- Crosspiece that passes the push of a grease cylinder to the two arms holding a track's idler.
- Datum: cylinder axis, at the crosspiece's rear face.
- Cylinder behind: 85 mm across, bevelled 10 mm at its front end and welded tight to this part, with a 39.8 mm spigot 5 mm long and a grease passage through it.
- Arms in front: 20 mm thick, 105 to 125 mm each side of the axis, their ends 40 mm ahead of the datum. Each end can take M8 threads 18 and 38 mm above and below the axis.
- Grease enters from a valve block in front, welded all round to this part, 72 mm to one side, at up to 365 bar.
- Push: 90 kN, always pressing the arms against this part.
- It slides in a channel 254 mm wide and 104 mm high, with 6 mm fillet welds in the corners.
- 300 a year.

This is a short beam, pushed in the middle and held at its ends. Each arm takes 45 kN about 94 mm from the centre of pressure on that side of the cylinder's shoulder, counting the weld that fills its bevel. That is 4.2 kN m; on a 100 x 40 mm section it makes about 160 MPa, a little more at the spigot's recess. Bright flat bar of S355 has this section, so the part is sawn to 250 mm, then milled and drilled.

The front face is in tension and stays unbroken in the middle. The recess, 40 mm across and 6 mm deep, is in the rear face. The grease crosses by a hole at half thickness, where bending stress is least, and a threaded plug closes its outer end.

Eight 8.4 mm holes take M8 screws into the arms. They only hold the parts together, since the load presses them shut. The four corners are chamfered 7 mm to clear the channel's welds.

CAD program (build123d, mm):

```python
"""Yoke base. A plugged cross hole in its neutral plane leads the grease from the valve to the cylinder. The front face, which is in tension, is unbroken at the middle."""

from build123d import *

CLEAR = {8: 8.4, 12: 13.5, 14: 15.5, 16: 17.5}  # clearance holes
ARM_T = 20
ARM_S = 105
YOKE_CHAMFER = 7  # on arms and base, clears the 6 mm fillet welds between guides and walls
YOKE_H = 100
YOKE_T = 40
YOKE_SCREW_D = 8
YOKE_SCREW_RISES = (-38, -18, 18, 38)
CYLINDER_SPIGOT_D = 40
CYLINDER_SPIGOT_L = 5
BOSS_WAY_S = 72
GREASE_WAY_D = 6
GREASE_PLUG_D, GREASE_PLUG_L, FINE_PITCH = 12, 10, 1.5  # DIN 906 taper plug
GREASE_WAY_Z = YOKE_T / 2
CROSS_WAY_L = 129
WAYS = (1, -1)
UP = (Align.CENTER, Align.CENTER, Align.MIN)
DOWN = (Align.CENTER, Align.CENTER, Align.MAX)
YOKE_SCREWS = [(way * (ARM_S + ARM_T / 2), rise) for way in WAYS for rise in YOKE_SCREW_RISES]

with BuildPart() as base:
    Box(2 * (ARM_S + ARM_T), YOKE_H, YOKE_T, align=UP)
    chamfer(base.edges().filter_by(Axis.Z), YOKE_CHAMFER)
    Cylinder(CYLINDER_SPIGOT_D / 2, CYLINDER_SPIGOT_L + 1, align=UP, mode=Mode.SUBTRACT)
    Cylinder(GREASE_WAY_D / 2, GREASE_WAY_Z, align=UP, mode=Mode.SUBTRACT)
    with Locations(*YOKE_SCREWS):
        Hole(CLEAR[YOKE_SCREW_D] / 2)
    with Locations(Plane.YZ.offset(ARM_S + ARM_T) * Pos(0, GREASE_WAY_Z)):
        Cylinder((GREASE_PLUG_D - FINE_PITCH) / 2, CROSS_WAY_L, align=DOWN, mode=Mode.SUBTRACT)
        Cylinder(GREASE_PLUG_D / 2, GREASE_PLUG_L + 4, align=DOWN, mode=Mode.SUBTRACT)
    with Locations((BOSS_WAY_S, 0, GREASE_WAY_Z)):
        Cylinder(GREASE_WAY_D / 2, YOKE_T, align=UP, mode=Mode.SUBTRACT)

result = base.part
```
